We need the floor and back of a benchtop vacuum concentrator, 400 a year. It carries an 11.5 kg pump and ties the cabinet together. Take x from the centreline, y back from the front face, z up from the bench.

- Feet, 22 high, on M5 clinch nuts: x ±106, y 62 and 615.
- Pump mounts, M5: x ±100, y 467 and 583.
- Neighbours' flanges on the floor, M4: x ±60, y 52.5 and 422; x ±133, y 110 and 500.
- Flanges against the back's inner face (y 638.5), M4: x ±133, z 70 and 270; x ±90, z 298.
- Fan, 80 square, holes 71.5 apart: x 30, z 215.
- C14 inlet, 27.5 x 31.5: x −85, z 60. USB, 18 x 16: x 85, z 60.
- M4 earth studs, clinched: back, x −45 and −15, z 60; floor, x 45, y 330.

Side panels stand 287 apart inside. The console's chin meets the floor at y 39.5, and the hood's top is at z 310. Hands carry it from below, and the deburring drum is too small for it.

Pump, feet and rear fittings all hang on this piece, so floor and back are one sheet with a single bend and no joint to line up. It is 1.5 mm steel, laser cut, folded and powder-coated. The coat insulates and narrows holes, so the feet's clinch nuts and the earth studs are pressed in before it and their threads masked, with a bare spot 10 mm across for each earth lug. Side panels, hood and bulkhead have no earth lead. Each is earthed through one of its M4 screws, which turns in a nut clinched into the neighbour's bare steel, so a spot 7 mm across under that screw's head stays bare too.

The floor has no side flanges of its own. The neighbours' flanges are screwed along its edges and across it, and they stiffen it. The rear feet stand 32 mm behind the pump's rear mounts, so half of the pump's weight has a short way to the bench. A width of 284 mm leaves 1.5 mm to each side panel.

The fan blows through nine slots, 5 mm wide at 8 mm pitch, cut to the length of a 76 mm circle's chords. The 3 mm bars between them keep fingers out without a separate guard.

Hands reach under the floor, and the sheet won't go in the drum. So the flat blank is brushed, which breaks its cut edges by 0.3 mm.

The four 6.4 mm holes for the feet's clinch nuts and the three 4 mm holes for the earth studs stay as the laser cuts them. A break on both faces would take 0.3 mm of the edge that nuts and studs need for their grip, and leave 0.9 mm of straight wall. So the brush is led by hand along the outline and the other openings, and kept off these seven. Feet and stud heads close them, so no hand meets a sharp edge there.

The part in CadQuery (millimetres):

```python
"""Chassis. Floor and rear wall."""

import cadquery as cq

WIDTH, DEPTH, HEIGHT = 290, 640, 310
SHEET = 1.5
BEND_R = 1.5
SETBACK = SHEET + BEND_R
EDGE_BREAK = 0.3  # on the cut edges of the outer panels
OUTER = WIDTH / 2
FOOT_H = 22
SOLE = FOOT_H + SHEET
CHIN = 63
CHIN_Y = CHIN - SOLE
WALL_Y = 410
BACK_Y = DEPTH - SHEET
HOOD_SCREW = (444, 298)
FEET = [(x, y) for x in (-106, 106) for y in (62, 615)]
CLEAR = {2: 2.4, 3: 3.4, 4: 4.5, 5: 5.5, 6: 6.6}
CLINCH = {3: (4.2, 6.3, 1.5), 4: (5.4, 7.9, 2), 5: (6.4, 8.7, 2)}  # hole, body, height
PUMP_Y = 525
PUMP_FEET = [(x, PUMP_Y + y) for x in (-100, 100) for y in (-58, 58)]
FAN_AT = (30, 215)
FAN_PITCH = 71.5
INLET_AT, INLET_CUT, USB_AT, USB_CUT = (-85, 60), (27.5, 31.5), (85, 60), (18, 16)  # IEC 60320 C14 and USB B

FLOOR_FIXINGS = [
    *[(x, CHIN_Y + 13) for x in (-60, 60)],
    *[(x, WALL_Y + 12) for x in (-60, 60)],
    *[(x, y) for x in (-133, 133) for y in (110, 500)],
]
WALL_FIXINGS = [
    *[(x, HOOD_SCREW[1]) for x in (-90, 90)],
    *[(x, z) for x in (-133, 133) for z in (70, 270)],
]
FLOOR_EARTHS = [(45, 330)]
WALL_EARTHS = [(-45, 60), (-15, 60)]

floor = cq.Workplane("XY", origin=(0, 0, FOOT_H))
wall = cq.Workplane("XZ", origin=(0, DEPTH, 0))


def punch(plane, d, places):
    """Round punches through the sheet at these places."""
    return plane.pushPoints(places).circle(d / 2).extrude(SHEET)


# Folded sheet
chassis = (
    cq.Workplane("YZ")
    .polyline([
        (CHIN_Y + 1, FOOT_H), (DEPTH, FOOT_H), (DEPTH, HEIGHT),
        (BACK_Y, HEIGHT), (BACK_Y, SOLE), (CHIN_Y + 1, SOLE),
    ])
    .close()
    .extrude(OUTER - SETBACK, both=True)
)
chassis = chassis.edges(cq.selectors.NearestToPointSelector((0, DEPTH, FOOT_H))).fillet(SETBACK)
chassis = chassis.edges(cq.selectors.NearestToPointSelector((0, BACK_Y, SOLE))).fillet(BEND_R)

# Sockets and fan in the rear wall
for place, size in ((INLET_AT, INLET_CUT), (USB_AT, USB_CUT)):
    chassis = chassis.cut(wall.pushPoints([place]).rect(*size).extrude(SHEET))
chassis = chassis.cut(
    wall.center(*FAN_AT).rarray(FAN_PITCH, FAN_PITCH, 2, 2).circle(CLEAR[5] / 2).extrude(SHEET)
)
for z in range(-32, 33, 8):
    length = 2 * round((38 ** 2 - z ** 2) ** 0.5)
    chassis = chassis.cut(
        wall.pushPoints([(FAN_AT[0], FAN_AT[1] + z)]).slot2D(length, 5).extrude(SHEET)
    )

# Pump and fixings
chassis = (
    chassis
    .cut(punch(floor, CLEAR[5], PUMP_FEET))
    .cut(punch(floor, CLEAR[4], FLOOR_FIXINGS))
    .cut(punch(wall, CLEAR[4], WALL_FIXINGS))
)


def is_cut_edge(e):
    """True for the long edges of the sheet and its openings, not for the lines along the bend."""
    c = e.Center()
    at_bend = c.y > DEPTH - 2 * SETBACK and c.z < FOOT_H + 2 * SETBACK
    return e.Length() > 2 * SETBACK and not at_bend


chassis = chassis.edges().filter(is_cut_edge).chamfer(EDGE_BREAK)

# Feet and earths: cut after the edge break, as clinch nuts and studs grip in sharp holes
result = (
    chassis
    .cut(punch(floor, CLINCH[5][0], FEET))
    .cut(punch(floor, 4, FLOOR_EARTHS))
    .cut(punch(wall, 4, WALL_EARTHS))
)
```
